This is the fixed part of a rotor motor: it holds the stator and both bearings and bolts to the arm's mount. Heights run up from the mounting face.

The mount has a 12 mm pilot bore and a 2 mm floor. M3 x 6 screws come up through it on a 15.5 radius at ±45 and ±107 degrees from the outboard direction. Its only other opening is a 6 mm hole for the motor leads, outboard at radius 13. Bearings are 4 x 9 x 4, at heights 1 to 5 and 13.5 to 17.5. The stator has a 12.05 bore and occupies 7.5 to 17.5. The turning magnet ring, 41.8 outside, comes down to 5.5.

The propeller pulls up with 21 N, and the torque reaches 0.4 N m. The motor works outdoors and must lose heat through this part. Six hundred are needed a year.

Both bearing seats and the stator's seat must share one axis, so I turn the part from 6061-T6 bar. Aluminium also leads the stator's heat into the mount.

A flange 41 across and 4.5 thick carries a 12 mm tube. The stator is bonded on the tube and rests on a step at 7.5. The flange stops 1 mm below the magnet ring.

Both seats are 8.99 for a light press. Between them the bore narrows to 7.8, which leaves a shoulder for each outer ring. The lower shoulder takes the 21 N pull. The tube's wall round the upper bearing is 1.5.

An 11.96 spigot centres the base in the mount. The four M3 threads go right through the flange, and the screws engage 4 mm. At 0.4 N m each screw sees 0.4 / 0.0155 / 4 = 6.5 N. One 6 mm hole passes the leads. Five more lighten the flange; the mount closes them, so they move no air.

The model, in build123d:

```python
"""Motor base."""

import math
from build123d import *

MOTOR_BOLT_R = 15.5
MOTOR_BASE_T = 4.5
MOTOR_BOLT_ANGLES = (45, 107, -107, -45)  # all four lie beside the arm's tube, where a driver reaches them
MOTOR_VENT_R, MOTOR_VENT_D, MOTOR_VENT_ANGLES = 13, 6, (0, 76, 143, 180, -143, -76)
MOTOR_BEARING = (4, 9, 4)
BASE_OUTSIDE = [(5.68, -1.5), (5.98, -1.2), (5.98, 0), (20, 0), (20.5, 0.5), (20.5, MOTOR_BASE_T), (7.5, MOTOR_BASE_T), (7.5, 7.5), (6, 7.5), (6, 17.2), (5.7, 17.5)]
BEARING_GRIP = 0.005  # by which a seat is smaller than its bearing, a side
MOTOR_SEAT = MOTOR_BEARING[1] / 2 - BEARING_GRIP
BASE_INSIDE = [(4.8, 17.5), (MOTOR_SEAT, 17.2), (MOTOR_SEAT, 13.5), (3.9, 13.5), (3.9, 5), (MOTOR_SEAT, 5), (MOTOR_SEAT, -1.2), (4.8, -1.5)]


def polar(radius, angle):
    return radius * math.cos(math.radians(angle)), radius * math.sin(math.radians(angle))


def outline(points, radius=0, plane=Plane.XY):
    with BuildSketch(plane) as sketch:
        with BuildLine():
            Polyline(*points, close=True)
        make_face()
        if radius:
            fillet(sketch.vertices(), radius)
    return sketch.sketch


def section(profile):
    """Half the section of a round piece, from (radius, height) points."""
    return outline(profile, plane=Plane.XZ)


def discs(points, d, plane=Plane.XY):
    with BuildSketch(plane) as sketch:
        with Locations(*points):
            Circle(d / 2)
    return sketch.sketch


def level(z):
    return Plane.XY.offset(z)


def cut(sketch, depth, plane=Plane.XY):
    extrude(sketch, amount=depth, dir=plane.z_dir, mode=Mode.SUBTRACT)


def holes(plane, d, depth, points=((0, 0),)):
    """Holes that go into the face on that plane."""
    cut(discs(points, d, plane), -depth, plane)


MOTOR_SCREWS = [polar(MOTOR_BOLT_R, angle) for angle in MOTOR_BOLT_ANGLES]
MOTOR_VENTS = [polar(MOTOR_VENT_R, angle) for angle in MOTOR_VENT_ANGLES]

with BuildPart() as base:
    revolve(section(BASE_OUTSIDE + BASE_INSIDE), Axis.Z)
    holes(level(MOTOR_BASE_T), 3, MOTOR_BASE_T, MOTOR_SCREWS)
    holes(level(MOTOR_BASE_T), MOTOR_VENT_D, MOTOR_BASE_T, MOTOR_VENTS)

result = base.part
```
